Long arms lie across the ends of four frame tubes on a slab loader's gripper, and each crossing needs a seat: four a machine, 120 a year, in wet dust. From the crossing's centre, the frame tube beneath is 80 mm wide with 8 mm corner radii; the arm above is 80 mm wide and 50 mm high, runs square to that tube, and has two 14 mm bolt passages 45 mm to either side along its length. A suction cup's stem rises out of the frame tube 65 mm from the centre, and the seat must keep 15 mm from its axis; the arm bears down with 500 N and tips with up to 330 N m. If the vacuum fails, four hooks, 1.06 m out from the crossings on the arms, hold the 700 kg slab: each seat then bears 2.2 kN and up to 2.15 kN m.

The arm's bolts come down 45 mm from the centre, but the frame tube is only 40 mm wide to each side. The bolts miss the tube, so the seat itself must hold the threads.

I make it from S235 plate, 130 × 80 × 20. An M12 × 70 bolt passes a 2.5 mm washer and the 50 mm arm and leaves 17.5 mm in the thread, so it doesn't come out below.

The 130 mm length leaves 20 mm from each hole's centre to the edge. The 80 mm width equals the arm's and ends 25 mm from the cup stem's axis.

Tipping pulls a bolt with 330 N m / 0.09 m = 3.7 kN. With the slab on the hooks, 6.87 kN / 4 × 1.06 m + 0.33 kN m = 2.15 kN m pull it with 24 kN, half of the 49 kN that an M12 bolt of grade 8.8 bears. The tube's flat top ends 13 mm short of the bolt's axis, so the plate bends with 24 kN × 13 mm = 310 N m: 58 MPa in its 80 × 20 section, where S235 yields at 235 MPa. A slab that drops on to the hooks strikes harder than it rests; that blow must still be worked out before the seat is made.

The seat is laser cut, then drilled and tapped, and welded along the tube, but for 20 mm beside each hole: the hole's rim lies 1 mm inside the tube's side, and a weld there would run into the thread.

The model, in OpenSCAD:

```openscad
// Arm pad.

$fn = 96;

MOUNT_T = 20;
ARM_PAD = [130, 80];
ARM_BOLTS = 45;
SIDES = [-1, 1];

bolt_d = 12;
corner = 5;
eps = 0.01;

// A centred rectangular plate with rounded corners.
module plate(size, thickness, corner) {
    linear_extrude(thickness)
        offset(r = corner)
            square([size[0] - 2 * corner, size[1] - 2 * corner], center = true);
}

difference() {
    plate(ARM_PAD, MOUNT_T, corner);
    for (a = SIDES)
        translate([a * ARM_BOLTS, 0, -eps])
            cylinder(d = bolt_d, h = MOUNT_T + 2 * eps);
}
```
